Two of these hold a crossbar at the tail of a robot, from which the aerials and a lamp rise. The bar is a 32 mm aluminium tube, 500 mm long; its axis lies 26 mm above a deck of 6 mm aluminium 5052 and 8 mm ahead of the deck's rear edge. The brackets stand 146 mm to each side of the middle, and the nearest mast clamp begins 8 mm outboard of that line. Bar, masts and fittings weigh about 3 kg and reach 0.66 m above the bar, and people will pull on it with perhaps 500 N. The bar is threaded in from one end and stays for good. Outdoor use; 80 brackets a year.

Since the bar is never removed, a clamp would be wasted. The bracket is a single flat plate with a hole, laser-cut from 5052 and welded to both deck and bar.

It is 10 mm thick, which keeps 3 mm to the nearest mast clamp. The hole is 32.4 mm, so the bar slides through both brackets even if they stand slightly out of line, and the weld fills the rest. The bar is welded on the brackets' inner faces only, as a bead on the outer face would use up the 3 mm to the clamp. About 7 mm of metal is left around the hole at the rear and top, and 14 mm in front.

The deck ends only 8 mm behind the bar's axis, so the foot stops at 6 mm and reaches 50 mm forward instead. The 2 mm of deck behind it are too little for a fillet weld, so the foot is welded along its two sides. From its rear end the edge slopes out round the bar. With all 500 N on one bracket, 26 mm up, the 56 mm foot bends with only 2.5 MPa fore and aft, or 14 MPa along the bar. A pull up or down at the bar's end, 104 mm outboard of the bracket, is worse: if the bracket took the whole moment of 52 N m, its foot would bend with 56 MPa. Even fully softened by the weld, 5052 yields at 65 MPa or more, so it holds. The corners above the foot are rounded, as hands come near them.

The model, in OpenSCAD:

```openscad
// Bar bracket, seen from the side.
//
// x runs to the robot's rear and y up from the ground, so the deck's top is at y = 408 and its rear edge at x = 800. The thickness runs along z.

$fn = 96;

DECK_Z = 400;
HATCH_GAP = 2;
RACK_Z = DECK_Z + HATCH_GAP;
RACK_T = 6;
RACK_TOP = RACK_Z + RACK_T;
BAR = [792, RACK_TOP + 26];
BAR_D = 32;
BRACKET_T = 10;
eps = 0.01;

function unit(v) = v / norm(v);

// Points of the arc of radius r that rounds corner p between its neighbours a and b.
function rounded(a, p, b, r) =
    let (
        u = unit(a - p),
        v = unit(b - p),
        half = acos(u * v) / 2,
        inward = unit(u + v),
        centre = p + inward * r / sin(half),
        middle = atan2(-inward[1], -inward[0]),
        sweep = 90 - half,
        steps = ceil($fn / 4)
    )
    [for (i = [0 : steps])
        let (t = middle + sweep * (2 * i / steps - 1))
        centre + r * [cos(t), sin(t)]];

// A convex outline from corners [x, y, radius], counterclockwise.
module outline(corners) {
    n = len(corners);
    pts = [for (c = corners) [c[0], c[1]]];
    polygon([
        for (i = [0 : n - 1])
            let (r = corners[i][2])
            each (r > 0
                ? rounded(pts[(i + n - 1) % n], pts[i], pts[(i + 1) % n], r)
                : [pts[i]])
    ]);
}

module pad(corners, height) {
    linear_extrude(height) outline(corners);
}

module bracket() {
    x = BAR[0];
    z = BAR[1];
    difference() {
        pad([
            [x - 50, RACK_TOP, 0],
            [x + 6, RACK_TOP, 0],
            [x + 23, z - 10, 10],
            [x + 23, z + 23, 22],
            [x - 22, z + 23, 20]
        ], BRACKET_T);
        translate([x, z, -eps])
            cylinder(d = BAR_D + 0.4, h = BRACKET_T + 2 * eps);
    }
}

bracket();
```
